In a gel tank, a bare platinum wire of 0.25 mm must stay straight along the floor of a buffer well, safe from fingers and rinsing, while leaving most of its length open to the buffer. Taking the middle of the well's floor under the wire as datum, the wire's centre is 4 mm up and runs from 50 mm on one side, where it must be anchored, to 52.7 mm on the other, where it turns upward. Two PC studs of 2.4 mm stand at ±37.5 mm along the wire and 4.5 mm to one side of it, on pads 1 mm high, and rise 4.8 mm above the pads; the well is 108 mm long. The buffer reaches 50 °C. Each tank has two such wells, so 6,000 are made a year.

The wire needs a straight guide with little cover. A bar 106 x 5 x 2 mm, moulded in PC, lies under it, and five bridges 25 mm apart stand over it. Each bridge is only 2 mm wide, so nearly all of the wire stays exposed.

A 2 mm wide window runs under each bridge. Its roof is 3.125 mm above the bar's underside, which puts the top of the wire against it at the required height. The wire is tied round the end bridge, and the others guard it. Cores from below form the windows, so the mould needs no slide.

Two ears, also 2 mm thick, reach sideways to the studs. They leave 2.8 mm of stud to be heat-staked into a head, and keep the hot tip away from the wire. Their holes are slots, 2.9 mm along the bar, to take up differences in pitch. Resting on the pads, the bar stands clear of the floor and rinses underneath.

The model, in CadQuery:

```python
"""Wire carrier. Keeps an electrode taut along a well's floor: it is tied round the first bridge, and the others guard it.

The model's z = 0 is the bar's underside, 1 mm above the well's floor; WIRE_Z and CARRIER_Z count from the bench.
"""

import cadquery as cq

DRAFT = 1
BASE = 1  # underside of the tank above the bench
WALL = 2.5
FLOOR = BASE + WALL
WIRE_D = 0.25
WIRE_Z = 7.5
CARRIER_Z, CARRIER_L, CARRIER_W, CARRIER_T, CARRIER_H = FLOOR + 1, 106, 5, 2, 5  # it stands clear of the floor, so that it rinses
BRIDGE, BRIDGE_PITCH, BRIDGES = 2, 25, 5
STUD_PITCH = 75
STUD_IN = 4.5
STUD_D = 2.4
HEAD_D = 4


def under_bridges():
    return (
        cq.Workplane("XY")
        .rarray(BRIDGE_PITCH, 1, BRIDGES, 1)
        .box(BRIDGE + 0.6, BRIDGE, WIRE_Z - CARRIER_Z + WIRE_D / 2, centered=(True, True, False))
    )


# ears, where the staking tip clears the wire
ears = (
    cq.Workplane("XY")
    .center(0, -STUD_IN)
    .rarray(STUD_PITCH, 1, 2, 1)
    .circle(HEAD_D / 2 + 1)
    .extrude(CARRIER_T)
    .rarray(STUD_PITCH, 1, 2, 1)
    .rect(HEAD_D + 2, STUD_IN, centered=(True, False))
    .extrude(CARRIER_T)
    .rarray(STUD_PITCH, 1, 2, 1)
    .slot2D(STUD_D + 0.5, STUD_D + 0.1)
    .cutThruAll()
)

bridges = (
    cq.Workplane("XY")
    .workplane(offset=CARRIER_T)
    .rarray(BRIDGE_PITCH, 1, BRIDGES, 1)
    .rect(BRIDGE, CARRIER_W)
    .extrude(CARRIER_H - CARRIER_T, taper=DRAFT)
)

carrier = (
    cq.Workplane("XY")
    .rect(CARRIER_L, CARRIER_W)
    .extrude(CARRIER_T)
    .union(ears)
    .union(bridges)
    .cut(under_bridges())
)

result = carrier
```
